Motor cables leave the neck of a robot's turning column at its rear left and rise to their plugs. They need a guard against knocks and snagging. Coordinates in mm: x forwards and y left from the turning axis, z from the floor.

1. Cables leave at about (−16, 84, 330), pass (−84, 76, 340) and rise on the inner side.
2. Fixing: two M5 bosses, tops at z 347.5, at (−131, 52) and (−80, 106).
3. Motor pedestal: Ø117 at (−88, −19). The motor's flange begins at z 362.
4. The turntable under the guard has a radius of 152. Near its rim it rises to z 287.
5. A fixed stop on the base passes beneath, up to z 254.
6. It comes off with hand tools. 1,000 a year.

A flat strip with bent-down sides does the job, so the hood is laser-cut from 2 mm S355, bent and powder coated black.

The top follows the cables round the corner in three straight edges. Each edge carries a skirt, which screens the cables from outside and stiffens the thin top. The skirts stop 1 mm short of every corner, so each can be bent on its own and nothing needs welding. The inner side stays open, because the cables rise there.

The rear skirt is 86 mm deep. It stands 3 mm outside the turntable's rim and ends at z 263.5, which is 9.5 mm above the fixed stop. The other two are 60 mm deep and end at z 289.5, above the turntable.

The top's inner edge passes the motor pedestal by about 2 mm. Two M5 screws from above hold the hood.

The part in OpenSCAD (millimetres):

```openscad
// Cable hood.

$fn = 96;
eps = 0.01;

HOOD_Z = 349.5;
HOOD_T = 2;
HOOD_BOLTS = [[-131, 52], [-80, 106]];
BOLT_CLEARANCE = 5.5;

HOOD_EDGE = [[-158, -24], [-141, 71], [-93, 121], [-22, 140]];
HOOD_SKIRTS = [86, 60, 60];
SKIRT_OUT = 6;
SKIRT_GAP = 1;  // at each end of an edge
SKIRT_LAP = 0.5;  // into the plate

function arc(centre, r, from, to) =
    let (n = $fn / 4)
    [for (i = [0:n]) let (a = from + (to - from) * i / n) centre + r * [cos(a), sin(a)]];

// An L with its outer corner at the origin.
module angle_section(across, up, t, radius) {
    centre = [t + radius, t + radius];
    polygon(concat(
        [[across, 0], [across, t]],
        arc(centre, radius, 270, 180),
        [[t, up], [0, up]],
        arc(centre, radius + t, 180, 270)
    ));
}

// A skirt that hangs outside the edge from a to b.
module skirt(a, b, drop) {
    edge = b - a;
    translate([a[0], a[1], HOOD_Z])
        rotate([0, 0, atan2(edge[1], edge[0])])
            translate([SKIRT_GAP, SKIRT_OUT, 0])
                rotate([-90, 0, -90])
                    linear_extrude(height = norm(edge) - 2 * SKIRT_GAP)
                        angle_section(SKIRT_OUT + SKIRT_LAP, drop, HOOD_T, 3);
}

difference() {
    union() {
        translate([0, 0, HOOD_Z - HOOD_T])
            linear_extrude(height = HOOD_T)
                polygon(concat(HOOD_EDGE, [[-22, 84], [-112, 84], [-120, 46], [-141, 20], [-151, -24]]));
        for (i = [0:len(HOOD_SKIRTS) - 1])
            skirt(HOOD_EDGE[i], HOOD_EDGE[i + 1], HOOD_SKIRTS[i]);
    }
    for (p = HOOD_BOLTS)
        translate([p[0], p[1], HOOD_Z - HOOD_T - eps])
            cylinder(d = BOLT_CLEARANCE, h = HOOD_T + 2 * eps);
}
```
